An overhead camera tracks a robot's head by two grey balls, each 28 mm across, on upright stalks of plain 3 mm spring wire. Design the ball. Seen from above it must be a clean sphere, with no screw or hole showing. It must stay on its stalk when it is knocked, and it should be light, since it sways on a long thin wire. Two are needed a year, for use indoors under lamps.

For two balls a mould makes no sense, so I turn them from grey acetal bar. The colour goes right through, and a scratch doesn't change what the camera sees. A solid ball weighs about 11.5 cm³ × 1.4 = 16 g, light enough to leave it unhollowed.

The stalk enters from below, where the camera can't look. Its blind hole is 2.9 mm across for the 3 mm wire, a press fit that needs no screw or glue. It is 10 mm deep, more than three times the wire's thickness, so that a sideways knock doesn't lever the ball off.

A neck 6 mm across reaches 16 mm below the centre, 2 mm past the sphere. It gives the hole a flat, square mouth and a wall of about 1.5 mm there. The half with the neck is turned first; the parting tool then forms the upper half and cuts the ball off.

The part in FreeCAD (millimetres):

```python
"""Marker ball."""

import FreeCAD as App
import Part
from FreeCAD import Vector

STALK_D = 3
BALL_D = 28
BALL_NECK_D = 6
BALL_FOOT = 16
BALL_PRESS, BALL_GRIP = 0.1, 10

foot = Vector(0, 0, -BALL_FOOT)

ball = Part.makeSphere(BALL_D / 2)
neck = Part.makeCylinder(BALL_NECK_D / 2, BALL_FOOT, foot)
hole = Part.makeCylinder((STALK_D - BALL_PRESS) / 2, BALL_GRIP, foot)
ball = ball.fuse(neck).removeSplitter().cut(hole)

result = ball
Part.show(result)
```
